A keypad panel on a laboratory instrument tilts about its upper edge. This piece closes the panel's back and carries its pivots. Datum: middle of the keypad's lower edge, on its face; u across, v up the face, w out of it, in mm.

- The panel's frame is 204 mm wide and runs from v = -3 to 116. It ends at w = -24, with screw bosses for 2.9 mm screws at (u, v) = (±90, 68) and (±33, 6).
- Pivots: M3 screws at v = 110.7, w = -7, through fixed arms whose inner faces stand at u = ±88.5, with a 0.5 mm washer between.
- A 3 mm stop pin on each side, at v = 101.7, w = -17.7, runs in a slot in the arm.
- Each pivot is clamped with 450 N and holds 0.7 N m by friction.
- A cable passes at (-32, 22) in a grommet for a 20 mm hole.
- 800 a year, for indoor use.

One sheet can be both lid and hinge, which saves brackets and their screws. I take 1.5 mm aluminium 5052-H32, which bends without cracking, cut by laser and bent twice.

The flat part is 202 mm wide and lies 1 mm inside the frame's edge. Above v = 74 it narrows, to pass between the fixed arms. There an ear is bent forward on each side, with its outer face at u = ±88, so the washer just fills the gap to the arm.

Each ear is 34 mm long at its root. The pivot's 0.7 N m acts in the plane of the sheet: 700 / (1.5 × 34² / 6) = 2.4 MPa. The friction clamp presses straight through the sheet and doesn't bend it.

The stop pins are studs pressed into the ears, so the end stops are placed by the same laser cut as the pivots. The sheet stays bare, as it faces into the instrument.

The part in CadQuery (millimetres):

```python
"""Tilt cover."""

import cadquery as cq

SIDES = (-1, 1)
CLEAR = {3: 3.4, 4: 4.5, 5: 5.5}
WIDE_GROMMET = (20, 15)
SHEET = 1.5
TILT_CABLE_HOLE = (-32, 22)
BEZEL_HALF = 102
BEZEL_DEEP = 24
TILT_COVER_SCREWS = [(s * u, v) for s in SIDES for u, v in ((90, 68), (33, 6))]
PIVOT, EAR_HALF, EAR_V, STOP_PIN = (110.7, -7), 88, (80, 114), (-9, -10.7)  # v and w; the stop pin from the pivot

TILT_W = -BEZEL_DEEP - SHEET

low, high = EAR_V
bend = EAR_HALF - 2 * SHEET  # where the sheet starts to bend up into the ear
half = [
    (BEZEL_HALF - 1, -2),
    (BEZEL_HALF - 1, low - 6),
    (EAR_HALF - 4, low - 6),
    (EAR_HALF - 4, low),
    (bend, low),
    (bend, high),
]
sheet = (
    cq.Workplane("XY", origin=(0, 0, TILT_W))
    .polyline(half + [(-x, y) for x, y in half[::-1]])
    .close()
    .extrude(SHEET)
    .edges("|Z and (>X or <X)")
    .fillet(3)
    .edges("|Z")
    .edges(cq.selectors.BoxSelector((-EAR_HALF + 3, low - 7, TILT_W - 1), (EAR_HALF - 3, low - 5, TILT_W + SHEET + 1)))
    .fillet(2)
    .faces(">Z")
    .workplane(origin=(0, 0, 0))
    .pushPoints(TILT_COVER_SCREWS)
    .hole(CLEAR[3])
    .faces(">Z")
    .workplane(origin=(0, 0, 0))
    .pushPoints([TILT_CABLE_HOLE])
    .hole(WIDE_GROMMET[0])
)

# An ear, bent up with an inner radius of one thickness
top = PIVOT[1] + 3.7
ear = (
    cq.Workplane("XZ", origin=(0, high, 0))
    .moveTo(bend - 1, TILT_W)
    .lineTo(bend, TILT_W)
    .tangentArcPoint((2 * SHEET, 2 * SHEET))
    .lineTo(EAR_HALF, top)
    .lineTo(EAR_HALF - SHEET, top)
    .lineTo(EAR_HALF - SHEET, TILT_W + 2 * SHEET)
    .tangentArcPoint((-SHEET, -SHEET))
    .lineTo(bend - 1, TILT_W + SHEET)
    .close()
    .extrude(high - low)
    .edges("|X and >Z")
    .fillet(2)
)

# Pivot holes and seats of the M3 clinch studs, through both ears
pivots = cq.Workplane("YZ").center(*PIVOT).circle(3.2 / 2).extrude(EAR_HALF + 3, both=True)
studs = (
    cq.Workplane("YZ")
    .center(PIVOT[0] + STOP_PIN[0], PIVOT[1] + STOP_PIN[1])
    .circle(3 / 2)
    .extrude(EAR_HALF + 3, both=True)
)

cover = sheet.union(ear).union(ear.mirror("YZ")).cut(pivots).cut(studs)

result = cover
```
